Filler wire reaches a TIG torch through a thin copper tube beside it. The tube needs a holder on the torch.

What it has to do:
- Grip the torch barrel, 27 in diameter. The barrel is free for 104 mm of its length.
- Hold a 6 mm tube parallel to it, with its axis 30 to one side and 35 to the front of the torch's.
- Let the welder turn the tube about its own axis and slide it by 8 mm, then lock it, without loosening the grip on the torch.
- Carry the tube, about 50 g, and the pull of the wire liner that hangs from it.
- Stand radiant heat and spatter, with the nozzle's tip some 120 mm away.

Yearly need: 300.

The tube must be set while the torch grip stays closed, so the two get separate locks in one block. The block is 20 mm thick, milled from 6061-T6 flat bar, bored, slit and anodised. Plastic would not last so near the arc.

The 27 bore is split by a 2 mm slit and closed by one M5 screw, 21.5 from the centre, which leaves about 5 mm of metal between screw hole and bore. The walls beside the bore are 4.5 mm, thin enough to close easily.

An ear reaches out to the tube's place. Its 6.1 bore lets the tube turn and slide, and an M4 set screw from the side locks it, with about 5 mm of thread. The outline runs straight from the jaw to the ear, with 9 mm radii that an ordinary end mill cuts.

The part in build123d (millimetres):

```python
"""Guide clamp."""

import math
from typing import NamedTuple
from build123d import *

STOCK = 3  # machining stock on castings
LEAD_IN = 0.5
PITCH = {3: 0.5, 4: 0.7, 5: 0.8, 6: 1, 8: 1.25, 10: 1.5, 12: 1.75, 16: 2}
TAP_DRILL = {3: 2.5, 4: 3.3, 5: 4.2, 6: 5, 8: 6.8, 10: 8.5, 12: 10.2, 16: 14}
CLEAR = {3: 3.4, 4: 4.5, 5: 5.5, 6: 6.6, 8: 9, 10: 11, 12: 13.5, 16: 18}
UP = (0, 0, 1)
FAR = (0, 1, 0)
FRONT = (1, 0, 0)
BACK = (-1, 0, 0)
ON = (Align.CENTER, Align.CENTER, Align.MIN)
CENTRE = [(0, 0)]


def face(normal, x=0, y=0, z=0):
    """The plane through a point that looks along one of the six ways; its own x is the piece's x, or y on ends."""
    return Plane((x, y, z), x_dir=FAR if normal in (FRONT, BACK) else FRONT, z_dir=normal)


def polar(r, degrees):
    return r * math.cos(math.radians(degrees)), r * math.sin(math.radians(degrees))


class Holes(NamedTuple):
    """Round features sunk into a face, from `over` above it to `depth` below.
    kind: through, sink (through, countersunk by its lead), tap (blind), tap through, ream (blind), spot (flat floor), bore (milled), seat (a fit, with a lead-in) or slot (from one place to the other)."""

    face: Plane
    at: list
    d: float
    depth: float
    kind: str = "through"
    over: float = 0
    lead: float = LEAD_IN


class Flat(NamedTuple):
    """A milled floor w x h with corners of radius r, centred on its face, cleared from `over` above it."""

    face: Plane
    w: float
    h: float
    r: float
    over: float = 2 * STOCK


TORCH_D = 27
SLIT = 2
GUIDE_CLAMP_H = 20
GUIDE_AT = (-30, -35)
GUIDE_JAW, GUIDE_EAR = (18, 30), (GUIDE_AT[0] - 8, GUIDE_AT[1] - 8)  # the corners beyond the pinch screw and beyond the guide
GUIDE_CLAMP = [GUIDE_JAW, (-GUIDE_JAW[0], GUIDE_JAW[1]), (-GUIDE_JAW[0], 2), (GUIDE_EAR[0], -24), GUIDE_EAR, (-18, GUIDE_EAR[1]), (GUIDE_JAW[0], -12)]


def pinch(near, far, at):
    """Counterbore, clearance hole and thread for M5 screws across a slit at x = 0; at: (y, z)."""
    at = [(y, -z) for y, z in at]
    return [Holes(face(BACK, near), at, 10, -near - 11, "spot"), Holes(face(BACK, -11), at, CLEAR[5], 11, "spot"), Holes(face(BACK, SLIT / 2), at, 5, far - SLIT / 2, "tap through")]


GUIDE_PINCH = pinch(-GUIDE_JAW[0], GUIDE_JAW[0], [(21.5, GUIDE_CLAMP_H / 2)])
GUIDE_TORCH_BORE = Holes(face(UP, z=GUIDE_CLAMP_H), CENTRE, TORCH_D, GUIDE_CLAMP_H, "seat")
GUIDE_BORE = Holes(GUIDE_TORCH_BORE.face, [GUIDE_AT], 6.1, GUIDE_CLAMP_H)
GUIDE_SET = Holes(face(BACK, GUIDE_EAR[0], GUIDE_AT[1], GUIDE_CLAMP_H / 2), CENTRE, 4, 5.5, "tap through")


def chamfered(outline):
    """The points of a turned outline with its chamfers cut."""
    points = []
    for before, p, after in zip(outline[-1:] + outline[:-1], outline, outline[1:] + outline[:1]):
        if len(p) == 2:
            points.append(p)
        else:
            points += [tuple(p[i] + (q[i] - p[i]) * p[2] / math.dist(p[:2], q[:2]) for i in (0, 1)) for q in (before, after)]
    return points


def turn(outline, at=Plane.XY, mode=Mode.ADD):
    """Revolves an outline of (radius, height) about the normal of a face."""
    with BuildSketch(at * Plane.XZ.location) as half:
        Polygon(*chamfered(outline), align=None)
    return revolve(half.sketch, Axis(at.origin, at.z_dir), mode=mode)


def cutter_depths(holes):
    """The drill's diameter, the depth of its full diameter, and the depth of the tap or reamer after it."""
    if holes.kind in ("through", "sink"):
        return holes.d, holes.depth + 1, None
    if holes.kind == "ream":
        return holes.d - (0.2 if holes.d > 5 else 0.1), holes.depth + 1.5, holes.depth
    depth = holes.depth + (2 * PITCH[holes.d] + 0.5 if holes.kind == "tap through" else 0)
    return TAP_DRILL[holes.d], depth + 2 * PITCH[holes.d], depth


def hole_outline(holes):
    r, top = holes.d / 2, [(0, holes.over), (holes.d / 2, holes.over)]
    if holes.kind in ("seat", "ream", "sink") and holes.lead:
        top = [(0, 0), (r + holes.lead, 0), (r, -holes.lead)]
    if holes.kind in ("spot", "bore", "seat"):
        return top + [(r, -holes.depth), (0, -holes.depth)]
    drill, deep, finished = cutter_depths(holes)
    step = [(r, -finished), (drill / 2, -finished)] if finished else []
    return top + step + [(drill / 2, -deep), (0, -deep - drill / 2 * math.tan(math.radians(20)))]


def machine(*features):
    """Cuts Holes and Flats."""
    for f in features:
        if isinstance(f, Flat):
            with BuildSketch(f.face) as floor:
                RectangleRounded(f.w, f.h, f.r)
            extrude(floor.sketch, f.over, mode=Mode.SUBTRACT)
        elif f.kind == "slot":
            prism(lobe(f.at[0], f.d / 2, f.at[1], f.d / 2), f.face.offset(-f.depth), f.depth + f.over, Mode.SUBTRACT)
        else:
            with BuildPart() as cutter:
                turn(hole_outline(f))
            with Locations(*places(f)):
                add(cutter.part, mode=Mode.SUBTRACT)


def places(holes, lift=0):
    return [holes.face.location * Pos(*p, lift) for p in holes.at]


def polygon(points, radius=0):
    with BuildSketch() as outline:
        Polygon(*(points if sum(a[0] * b[1] - a[1] * b[0] for a, b in zip(points, points[1:] + points[:1])) > 0 else points[::-1]), align=None)
        if radius:
            fillet(outline.vertices(), radius)
    return outline.sketch


def lobe(a, ra, b, rb):
    """Two round ends joined by their tangents."""
    way = math.degrees(math.atan2(b[1] - a[1], b[0] - a[0]))
    side = math.degrees(math.acos((ra - rb) / math.dist(a, b)))
    on_a, on_b = (lambda t: Vector(a) + polar(ra, way + t)), (lambda t: Vector(b) + polar(rb, way + t))
    with BuildSketch() as outline:
        with BuildLine():
            ThreePointArc(on_a(side), on_a(180), on_a(-side))
            Line(on_a(-side), on_b(-side))
            ThreePointArc(on_b(-side), on_b(0), on_b(side))
            Line(on_b(side), on_a(side))
        make_face()
    return outline.sketch


def prism(outline, at, height, mode=Mode.ADD):
    return extrude(at * outline, height, dir=at.z_dir, mode=mode)


def slit(y0, y1, height):
    with Locations((0, (y0 + y1) / 2, 0)):
        Box(SLIT, abs(y1 - y0), height, align=ON, mode=Mode.SUBTRACT)


def guide_clamp_outline():
    with BuildSketch() as outline:
        add(polygon(GUIDE_CLAMP))
        for p in GUIDE_CLAMP:
            fillet(outline.vertices().sort_by_distance(p)[0], 2 if p[1] == GUIDE_JAW[1] or p == GUIDE_EAR else 9)
    return outline.sketch


with BuildPart() as clamp:
    prism(guide_clamp_outline(), Plane.XY, GUIDE_CLAMP_H)
    machine(GUIDE_TORCH_BORE, GUIDE_BORE, GUIDE_SET, *GUIDE_PINCH)
    slit(0, GUIDE_JAW[1], GUIDE_CLAMP_H)

result = clamp.part
```
